- Holds a cable conduit's fixed end on a robot's pedestal, and the start of the moving loop that follows the turning base.
- Datum: base axis and mounting face; x to the rear, y to the arm side, z up.
- Pedestal plate: outer face at y = 74, from x = −92 to −35 at this height. It has two M5 threads at x = −79 and −55, z = 165.
- Conduit axis: level, through x = 16.3, y = 71.8, z = 165, heading 30° from +x toward +y.
- An M32 fitting on each side clamps the part. The larger is 43 across flats; its thread is 9 long.
- Load: the loop swings all day; allow a 100 N pull sideways at the mouth of its fitting, 30 beyond the part.
- Indoors, with dust and coolant mist. 200 a year.

The conduit axis lies beyond the plate's edge and at an angle to it, so the part must reach out and turn. One strip of 5 mm S235, 52 high, does this with two bends: 30° to run beside the conduit, then 90° to cross it. It is laser-cut with its holes, so no jig is needed.

The wall beside the conduit stands 31 from its axis. The hexagon's corners reach 24.8, which leaves about 6 mm to turn the fitting. The strip is bent at 6 inside, so the bend ends 25 from the axis, just clear of the hexagon. The hole is 32.4 for the M32 thread, of which 4 mm is left for the fitting's mate.

The 100 N pull acts about 100 mm from the nearer screw. Across the screw hole a 3 mm strip would have 46.5 × 3²/6 = 70 mm³, so it would see about 145 MPa, under the yield of 235. But the pull comes back with every swing. Half the tensile strength of 360, less a fifth for the rolled surface and divided by 1.7 for the hole, leaves about 85 MPa that the strip can bear all day. At 3 mm it would be about 70% over that and might crack at the screw.

So the sheet is 5 mm: 46.5 × 5²/6 = 194 mm³ brings the stress down to about 52 MPa. Its screws are M5 × 12, which puts 7 mm of thread in the pedestal plate.

The model, in CadQuery:

```python
"""Conduit bulkhead. Holds the end of the fixed conduit and the start of the loop that follows J1."""

import math
import cadquery as cq

CLEAR = {3: 3.4, 4: 4.5, 5: 5.5, 6: 6.6, 8: 9, 10: 11, 12: 14}
COLUMN_Y = 62
COLUMN_T = 12
BULKHEAD_TURN, BULKHEAD_AT, BULKHEAD_EAR = 30, (50, 54, 165), (31, 27)  # where the fixed conduit ends: its heading; along, across and up
BULKHEAD_T, BULKHEAD_R, BULKHEAD_W, BULKHEAD_START, BULKHEAD_SCREWS_X = 5, 6, 52, -88, (-79, -55)  # 3 thick, it could crack at the screw
BULKHEAD = cq.Location((0, 0, 0), (0, 0, 1), BULKHEAD_TURN) * cq.Location(cq.Plane(BULKHEAD_AT, (0, 1, 0), (1, 0, 0)))  # in the ear's inner face; its z is the way of the conduit
BULKHEAD_HOLE = 32.4


def bulkhead_corners(t):
    """The sheet in plan, t out from its inner face: along the far column, out beside the conduit, and across it."""
    y = COLUMN_Y + COLUMN_T + t
    corner, end = ((BULKHEAD * cq.Location((across, 0, t))).toTuple()[0] for across in (BULKHEAD_EAR[0] + t, -BULKHEAD_EAR[1]))
    return [(BULKHEAD_START, y), (corner[0] - (corner[1] - y) / math.tan(math.radians(BULKHEAD_TURN)), y), corner[:2], end[:2]]


def upright(point):
    """The upright edge at this point of the plan."""
    return cq.selectors.NearestToPointSelector((*point, BULKHEAD_AT[2]))


inner, outer = bulkhead_corners(0), bulkhead_corners(BULKHEAD_T)

bulkhead = (
    cq.Workplane("XY", origin=(0, 0, BULKHEAD_AT[2] - BULKHEAD_W / 2))
    .polyline(inner + outer[::-1])
    .close()
    .extrude(BULKHEAD_W)
    # the two bends turn opposite ways
    .edges(upright(outer[1]) + upright(inner[2]))
    .fillet(BULKHEAD_R)
    .edges(upright(inner[1]) + upright(outer[2]))
    .fillet(BULKHEAD_R + BULKHEAD_T)
)

screws = (
    cq.Workplane("XZ", origin=(0, COLUMN_Y + COLUMN_T + BULKHEAD_T, BULKHEAD_AT[2]))
    .pushPoints([(x, 0) for x in BULKHEAD_SCREWS_X])
    .circle(CLEAR[5] / 2)
    .extrude(BULKHEAD_T)
)
conduit = cq.Workplane(cq.Plane(BULKHEAD)).circle(BULKHEAD_HOLE / 2).extrude(BULKHEAD_T)

result = bulkhead.cut(screws).cut(conduit)
```
